A truck's two forks hook onto a pair of level bars, one at the top and one at the bottom, to ISO 2328 class II A. 300 bars a year are needed.

- The bars run 401 mm to each side of the centre, between end plates.
- Forks are 102 mm wide. They lock at every 50 mm from 150 to 350 mm off centre.
- Each fork pulls the top bar forward with 15 kN and down with 9 kN.
- Four lugs hold the top bar from behind, at 81 and 344 mm off centre. They ride on a 38.1 mm steel shaft, which only two arms of the truck hold, 212 mm to each side of the truck's centre. Bars, forks and shaft shift together by up to 102 mm to either side.
- Behind the bottom bar, pads slide on its rear face, from 21 to 97 mm above its lower edge.
- Two keepers slide along the bottom bar's upper front edge. They fill 2 to 14.5 mm behind its front face and reach 11 mm below its top.
- A camera sits on the top bar's front, on two M4 screws 10 and 38 mm left of centre, 55 mm below the top.

Two different bars would mean two set-ups and two spares, so I look for one section that serves both places. It is S355 flat bar, 31.75 x 101.6 mm, sawn to 802 mm and milled.

One long edge gets the standard's lip, 16 mm thick and 13 mm high with a 20 degree flank, and ten notches 16 mm wide and 10 mm deep for the fork locks. The other edge gets a rebate in the front face, 16 mm deep and 13 mm high. Turned over, the bar hooks the forks from below and its rebate lets the keepers pass with 1.5 mm behind them and 2 mm below. The rear face stays flat over 88 mm for the pads.

A fork at 350 mm bends the top bar most, when it is shifted fully outward. It then pulls 350 + 102 - 212 = 240 mm outside the nearest arm, which bends the bar and the shaft together with 3.6 kN m forward and 2.2 kN m down. By its stiffness the bar takes about 2.5 and 2.05 kN m of that, near an inner lug. Counting only the 75.6 mm of full thickness, that gives about 260 MPa. S355 of this thickness yields at 345 MPa, so the bar holds, with a factor of only 1.3. The camera's threads are M4, 10 mm deep.

CAD program (build123d, mm):

```python
"""Fork bar. The top bar, with the lip and the notches of ISO 2328 class II; turned over, it is the lower one, and the keepers run in its other rebate.

It is drawn in the top bar's place with the forks down: x runs back from the forks' front face, y to the right from the centre, z up from the floor."""

import math
from build123d import *

UP = (0, 0, 1)
FORE = (-1, 0, 0)
PLATE_32 = 31.75
PITCH = {4: 0.7, 5: 0.8, 6: 1, 8: 1.25, 10: 1.5, 12: 1.75, 16: 2, 20: 2.5}
FORK_T = 45
FORK_LOW = 5
BAR_FACE = FORK_T + 0.5
BAR_LOW, BAR_SPAN, BAR_LIP, BAR_Y = FORK_LOW + 76, 407, (16, 13), 401
BAR_TOP, BAR_BACK, BAR_H = BAR_LOW + BAR_SPAN, BAR_FACE + PLATE_32, 101.6
LIP_ANGLE = 20
NOTCH = (16, 10)
NOTCH_PITCH = 50
NOTCH_YS = (150, 350)
LIP_FOOT_X = BAR_FACE + BAR_LIP[0] + BAR_LIP[1] * math.tan(math.radians(LIP_ANGLE))
CAMERA_PITCH = 28
CAMERA_OFFSET = 24


def at(point, way=UP, x=None):
    return Location(Plane(point, x_dir=x, z_dir=way))


def seats(way, spots, level):
    """Screw seats that face `way`, on the plane at that level."""
    k = [abs(v) for v in way].index(1)
    return [at((*spot[:k], level, *spot[k:]), way) for spot in spots]


def grid(centre, du, dv):
    """Two or four spots about a centre."""
    return [(centre[0] + u, centre[1] + v) for u in sorted({-du / 2, du / 2}) for v in sorted({-dv / 2, dv / 2})]


FORK_CAMERA = (-CAMERA_OFFSET, BAR_TOP - 55)


def outline(*corners, mode=Mode.ADD):
    """A face through the corners (u, v), or (u, v, radius) where they are rounded."""
    points, ends, edges = [Vector(*corner[:2]) for corner in corners], [], []
    for k, (corner, here) in enumerate(zip(corners, points)):
        if len(corner) == 2:
            ends.append((here, here))
            continue
        back, on = (points[k - 1] - here).normalized(), (points[(k + 1) % len(points)] - here).normalized()
        half, radius = math.radians(back.get_angle(on)) / 2, corner[2]
        ends.append((here + back * (radius / math.tan(half)), here + on * (radius / math.tan(half))))
        edges.append(Edge.make_three_point_arc(ends[-1][0], here + (back + on).normalized() * (radius / math.sin(half) - radius), ends[-1][1]))
    edges += [Edge.make_line(a[1], b[0]) for a, b in zip(ends, ends[1:] + ends[:1]) if (a[1] - b[0]).length > 1e-6]
    add(Face(Wire(edges)), mode=mode)


def turned(*profile, mode=Mode.ADD):
    """A body of revolution about z through the corners (diameter, z)."""
    with BuildSketch(Plane.XZ) as half:
        outline(*[(d / 2, *rest) for d, *rest in profile])
    revolve(half.sketch, Axis.Z, mode=mode)


def sink(places, *profile):
    """Cuts a hole of the profile (diameter, depth) into each seat."""
    with BuildPart() as tool:
        turned((0, 0), *[(d, -depth) for d, depth in profile], *([(0, -profile[-1][1])] if profile[-1][0] else []))
    with Locations(*places):
        add(tool.part, mode=Mode.SUBTRACT)


def tap(places, d, depth):
    """A blind thread, drilled three pitches deeper."""
    core, bottom = round(d - PITCH[d], 1), depth + 3 * PITCH[d]
    sink(places, (d, 0), (d, depth), (core, depth), (core, bottom), (0, bottom + 0.3 * core))


def upright(y):
    """The sketch plane (x, z) of a plate whose right face lies at y; it is extruded to the left."""
    return Plane.XZ.offset(-y)


def level(z):
    return Plane.XY.offset(z)


(lip, deep), low, (first, last) = BAR_LIP, BAR_TOP - BAR_H, NOTCH_YS
with BuildPart() as bar:
    with BuildSketch(upright(BAR_Y)):
        outline((BAR_FACE, BAR_TOP), (BAR_FACE, low + deep), (BAR_FACE + lip, low + deep), (BAR_FACE + lip, low), (BAR_BACK, low), (BAR_BACK, BAR_TOP - deep), (LIP_FOOT_X, BAR_TOP - deep), (BAR_FACE + lip, BAR_TOP))
    extrude(amount=2 * BAR_Y)
    with BuildSketch(level(BAR_TOP)):
        with Locations(*grid((BAR_FACE + PLATE_32 / 2, 0), 0, first + last)), GridLocations(0, NOTCH_PITCH, 1, (last - first) // NOTCH_PITCH + 1):
            Rectangle(PLATE_32, NOTCH[0])
    extrude(amount=-NOTCH[1], mode=Mode.SUBTRACT)
    tap(seats(FORE, grid(FORK_CAMERA, CAMERA_PITCH, 0), BAR_FACE), 4, 10)

result = bar.part
```
